A fixed wall must part the two air rooms of a rotary vane drive. You design its rigid inside; a soft band will be moulded round it to seal on all four sides.

From the shaft axis and the chamber's middle: hub 23 across, bore 45, floors at ±22.5, with a 3 mm radius where they meet the bore. Each floor has a slot for the wall, 12.5 long across it, 6.2 wide with round ends, 3.4 deep, centred at radius 17.4. End stops begin 36° to each side of the wall's centre line. Air enters through 2.5 mm holes in the bore, 13° off that line, one on each side, 7.5 mm from the middle in opposite directions. It must flow freely past the wall's flanks.

Up to 8 bar acts on alternate sides: 396 N, reversing six times a second. The wall may not rattle or tilt. We need 20,000 a year, for 0 to 60 °C.

With 396 N between supports about 48 mm apart, the wall bends under some 2,500 N mm. The sealing band leaves room for a spine only 7 mm high and 4.5 thick, which would see over 100 MPa. So I run a keel, 3 thick and 18 wide, along it at radius 17. That cuts plain bending to about 17 MPa. PA6-GF30 stands 25 to 35 in fatigue, so the piece must be cycled.

Seven ribs at 5 mm pitch reach out on each side to 0.25 mm from the bore and keep the wall square. Both air holes fall midway between two ribs, so the air passes.

An end plate 2.4 thick backs the soft band at each floor. On it stands a tenon, 0.08 mm larger than the slot, because play would turn each reversal into a blow. Its outer side is flattened to about 5 mm, which keeps the section thin for moulding. The piece parts in the spine's middle plane, with drafted ribs.

The part in FreeCAD (millimetres):

```python
"""Divider core."""

from math import radians, sqrt, tan
import FreeCAD as App
import Part
from FreeCAD import Vector

body_d = 65.7
wall_draft = 1
swing = 90
bore_d = 45
floor_z = 22.5
hub_d = 23
flank_offset = 5.2
flank_draft = 2
spine_t = 4.5
spine_inset = 2
rib_t, rib_pitch, wing_ribs = 2.4, 5, 7
keel_t, keel_w = 3, 18
end_plate_w = 16.6
wall_play = 0.25
rib_root_r = 0.6
tenon_r = 17
tenon_h = 3
slot_r, slot_l, slot_w = 17.4, 12.5, 6.2  # its mortises are milled, and its tenons pressed in, because the load on them reverses
slot_tight = 0.08
divider_tenon_t = 5  # the tenon's outer side is flattened, to keep it thin
tenon_corner = 1
mortise_lead = 0.4
bore_r = bore_d / 2
hub_r = hub_d / 2


def prism(points, direction):
    """The closed polygon through points, extruded along direction."""
    return Part.Face(Part.makePolygon(points + points[:1])).extrude(direction)


def beyond_flank(turn):
    """All that lies more than flank_offset from the shaft axis, toward turn - flank_draft degrees from x; it trims the ribs clear of the end stop."""
    side = Part.makeBox(body_d, 2 * body_d, 2 * floor_z, Vector(flank_offset, -body_d, -floor_z))
    return side.rotated(Vector(0, 0, 0), Vector(0, 0, 1), turn - flank_draft)


def divider_keel():
    """One side of the web that runs through the ribs from end plate to end plate, and stiffens the spine against the air's push."""
    tip = keel_t / 2 - keel_w / 2 * tan(radians(wall_draft))
    last_rib, end = (wing_ribs - 1) * rib_pitch / 2, floor_z - spine_inset - rib_t / 2
    section = [(0, -keel_t / 2), (keel_w / 2, -tip), (keel_w / 2, tip), (0, keel_t / 2)]
    keel = prism([Vector(x, tenon_r + y, -end) for x, y in section], Vector(0, 0, 2 * end))
    narrow = end_plate_w / 2 - 1
    outline = [(0, -end), (narrow, -end), (keel_w / 2, -last_rib), (keel_w / 2, last_rib), (narrow, end), (0, end)]
    return keel.common(prism([Vector(x, 0, z) for x, z in outline], Vector(0, bore_r, 0)))


def divider_end():
    """The end plate, which backs the seal's collar, and the tenon on it."""
    top = floor_z - spine_inset
    plate_h = bore_r - hub_r - 2 * spine_inset
    plate = Part.makeBox(end_plate_w, plate_h, rib_t, Vector(-end_plate_w / 2, tenon_r - plate_h / 2, top - rib_t))

    # Tenon: a slot with its outer side cut flat
    r = (slot_w + slot_tight) / 2
    half_l = (slot_l + slot_tight) / 2
    straight = half_l - r
    flat = divider_tenon_t - slot_w / 2
    corner = straight + sqrt(r**2 - flat**2)
    a = Vector(-straight, slot_r - r, top)
    b = Vector(straight, slot_r - r, top)
    c = Vector(corner, slot_r + flat, top)
    d = Vector(-corner, slot_r + flat, top)
    section = Part.Wire([
        Part.LineSegment(a, b).toShape(),
        Part.Arc(b, Vector(half_l, slot_r, top), c).toShape(),
        Part.LineSegment(c, d).toShape(),
        Part.Arc(d, Vector(-half_l, slot_r, top), a).toShape(),
    ])
    tenon = Part.Face(section).extrude(Vector(0, 0, spine_inset + tenon_h))
    corners = [e for e in tenon.Edges if e.BoundBox.ZLength > 1 and e.CenterOfMass.y > slot_r + flat - 0.01]
    tenon = tenon.makeFillet(tenon_corner, corners)
    tenon = tenon.makeChamfer(mortise_lead, [e for e in tenon.Edges if e.CenterOfMass.z > top + spine_inset + tenon_h - 0.01])

    end = plate.fuse(tenon).removeSplitter()
    foot = [
        e for e in end.Edges
        if abs(e.CenterOfMass.z - top) < 0.01
        and abs(e.CenterOfMass.x) < end_plate_w / 2 - 0.01
        and abs(e.CenterOfMass.y - tenon_r) < plate_h / 2 - 0.01
    ]
    return end.makeFillet(rib_root_r, foot)


# Wings: ribs that keep the divider square in the bore, with the air passing between them
slope, inner, outer = tan(radians(wall_draft)), hub_r + spine_inset, bore_r - spine_inset
root, taper = spine_t / 2, bore_r * slope
outline = [(root, inner), (root + bore_r, inner + taper), (root + bore_r, outer - taper), (root, outer)]
wing = prism([Vector(x, y, -floor_z) for x, y in outline], Vector(0, 0, 2 * floor_z))
wing = wing.common(Part.makeCylinder(bore_r - wall_play, 2 * floor_z, Vector(0, 0, -floor_z)))
wing = wing.common(beyond_flank(swing / 2 + 90))
tip = rib_t / 2 - taper
section = [(0, -rib_t / 2), (bore_r, -tip), (bore_r, tip), (0, rib_t / 2)]
rib = wing.common(prism([Vector(x, 0, z) for x, z in section], Vector(0, bore_r, 0)))
keel = divider_keel()
wings = [keel, keel.mirror(Vector(0, 0, 0), Vector(1, 0, 0))]
for side in (rib, rib.mirror(Vector(0, 0, 0), Vector(1, 0, 0))):
    for i in range(wing_ribs):
        wings.append(side.translated(Vector(0, 0, (i - (wing_ribs - 1) / 2) * rib_pitch)))

# Spine
spine_l = 2 * (floor_z - spine_inset) - rib_t
spine = Part.makeBox(spine_t, outer - inner, spine_l, Vector(-spine_t / 2, inner, -spine_l / 2))
core = spine.multiFuse(wings).removeSplitter()
roots = [
    e for e in core.Edges
    if e.BoundBox.YLength > 0.99 * e.Length
    and abs(abs(e.CenterOfMass.x) - root) < 0.01
    and abs(e.CenterOfMass.z) < wing_ribs * rib_pitch / 2
]
core = core.makeFillet(rib_root_r, roots)

# A plate and a tenon at each end
end = divider_end()
core = core.multiFuse([end, end.rotated(Vector(0, 0, 0), Vector(0, 1, 0), 180)]).removeSplitter()

result = core
Part.show(result)
```
